The drum is the fixed housing of a desktop robot arm's turning waist. Heights are from the bench, x is forward from the waist axis.

- Below: a flat base at 8. Four M4 screws rise 8 mm into the drum, at 45° on a 108 circle.
- Inside: a servo, 46.5 x 28.5, back at 13, output on the axis, front end at x 11.25. Its back has a well, 21.2 across and 2.5 deep. M2.5 bolts at x 8 and -32, y ±11, reach down to 9.4.
- Above: a ball ring, 120 outside, with its underside at 48.5. Everything inside diameter 95 turns. Four M4 screws, over the lower ones, reach down to 41.
- A disc turns at 63.
- Leads rise through a 16 x 18 opening at x -48.
- Bench screws limit the radius to 72.

Load: 13 N down, 8.2 N m tipping if the arm jams. 200 a year.

Ring and servo must share one axis, so I make both seats in one piece: a pilot of 120 for the ring, 3 mm high, and a spigot of 21.1 that enters the servo's well. At 200 a year that means a print, standing on its floor. PETG warps less than ABS over a foot this wide.

The ring needs a ledge near the top. It grows out of the wall at roughly 45°, so it prints without support, and ends at 99 across, clear of the turning half. Four pillars under it carry the screws. A jam pulls hardest when the arm is in line with two opposite pillars: 8.2 / 0.108 = 76 N on one screw, which brass inserts in 5 mm holes can take.

The floor is 2.5 mm thick and 5 under the servo, with ribs out to the pillars. The wall thins to 1.9 mm at the top, round the ring. The rim stops at 62.5, half a millimetre under the disc. Outside, the drum flares to an octagon of 128 across flats, 69.3 mm to its corners.

CAD program (CadQuery, mm):

```python
"""Drum. Round at the top; it flares toward the foot, where eight flats cut it."""

import math
import cadquery as cq

INSERT_WALL = 1  # the stocked heat-set inserts take a hole this much wider than their thread
LEAD_IN = 0.5
SERVO_L = 46.5
SERVO_W = 28.5
SERVO_NOSE = 11.25
CORNER_NOSE, CORNER_TAIL, CORNER_Y = 8, -32, 11  # through holes, 22 x 40
NOSE_CORNERS = [(CORNER_NOSE, s * CORNER_Y) for s in (-1, 1)]
TAIL_CORNERS = [(CORNER_TAIL, s * CORNER_Y) for s in (-1, 1)]
HORN_D = 20.5
HORN_CIRCLE = 16
PLATE_T = 4
DECK = 2 * PLATE_T
DUCT_DRUM = -48
DUCT_L = 16
DUCT_W = 18
DUCT_R = 4
DRUM_R, DRUM_FLATS, DRUM_TOP, DRUM_WAIST = 62.5, 128, 62.5, (64, 35)
DRUM_FLOOR, WAIST_SEAT, DRUM_RIB = 10.5, 13, 4
RING_OD = 120
RING_RACE = 95
RING_H = 8.5
RING_STEP = 1
RING_OUTER_CIRCLE = 108
DRUM_BORE, RING_PILOT = RING_OD / 2 + 0.6, 3  # the ring's foot is pushed into a pilot of its own size, printed in one with the servo's spigot
DISC_Z = 63
BACKING_T = 2
HUB_T = 3
HUB_TOP = DISC_Z - BACKING_T
RING_Z = HUB_TOP - HUB_T - RING_H - RING_STEP
UP = (True, True, False)


def polar(radius, angle):
    return radius * math.cos(math.radians(angle)), radius * math.sin(math.radians(angle))


def level(z):
    return cq.Workplane("XY", origin=(0, 0, z))


def bore(places, d, depth):
    """A hole that runs down from each current location."""
    return places.circle(d / 2).extrude(-depth)


PILLARS = [polar(RING_OUTER_CIRCLE / 2, 45 + 90 * k) for k in range(4)]

foot = DRUM_FLATS / 2 / math.cos(math.radians(22.5)) + 0.05
ledge = RING_RACE / 2 + 2
drum = (
    cq.Workplane("XZ")
    .moveTo(foot, DECK)
    .threePointArc(DRUM_WAIST, (DRUM_R, DRUM_TOP))
    .lineTo(DRUM_BORE + LEAD_IN, DRUM_TOP)
    .lineTo(DRUM_BORE, DRUM_TOP - LEAD_IN)
    .lineTo(DRUM_BORE, RING_Z + RING_PILOT + 1)
    .lineTo(RING_OD / 2, RING_Z + RING_PILOT)
    .lineTo(RING_OD / 2, RING_Z)
    .lineTo(ledge, RING_Z)
    .lineTo(ledge, RING_Z - 2)
    .lineTo(DRUM_BORE, RING_Z - 14)
    .lineTo(DRUM_BORE, DRUM_FLOOR)
    .lineTo(0, DRUM_FLOOR)
    .lineTo(0, DECK)
    .close()
    .revolve(360, (0, 0, 0), (0, 1, 0))
)
flats = cq.Workplane("XY").polygon(8, DRUM_FLATS, circumscribed=True).extrude(DRUM_TOP + 1)
drum = drum.intersect(flats)

# pillars
pillar = (
    level(DRUM_FLOOR)
    .center(RING_OUTER_CIRCLE / 2 + 1, 0)
    .box(12, 11, RING_Z - DRUM_FLOOR, centered=UP)
    .edges("|Z")
    .fillet(3)
)
for k in range(4):
    drum = drum.union(pillar.rotate((0, 0, 0), (0, 0, 1), 45 + 90 * k))

# the waist servo's seat, and ribs from it to the pillars
seat = (
    level(DRUM_FLOOR)
    .center(SERVO_NOSE - SERVO_L / 2, 0)
    .box(SERVO_L + DRUM_RIB, SERVO_W + DRUM_RIB, WAIST_SEAT - DRUM_FLOOR, centered=UP)
    .edges("|Z")
    .fillet(2)
)
rib = level(DRUM_FLOOR).box(RING_OUTER_CIRCLE, DRUM_RIB, WAIST_SEAT - DRUM_FLOOR, centered=UP)
for angle in (45, 135):
    seat = seat.union(rib.rotate((0, 0, 0), (0, 0, 1), angle))
drum = drum.union(seat)

# centres the servo by the well in its back
spigot = level(WAIST_SEAT).circle(HORN_D / 2 + 0.3).extrude(2).faces(">Z").edges().chamfer(LEAD_IN)
drum = drum.union(spigot)
drum = drum.cut(cq.Workplane("XY").circle(HORN_CIRCLE / 2).extrude(DRUM_TOP))
drum = drum.cut(bore(level(WAIST_SEAT).pushPoints(NOSE_CORNERS + TAIL_CORNERS), 2.5 + INSERT_WALL, WAIST_SEAT))

for top in (RING_Z, DECK + 9.5):
    drum = drum.cut(bore(level(top).pushPoints(PILLARS), 4 + INSERT_WALL, 9.5))

duct = (
    cq.Workplane("XY")
    .center(DUCT_DRUM, 0)
    .box(DUCT_L, DUCT_W, DRUM_FLOOR, centered=UP)
    .edges("|Z")
    .fillet(DUCT_R)
)
drum = drum.cut(duct)

result = drum
```
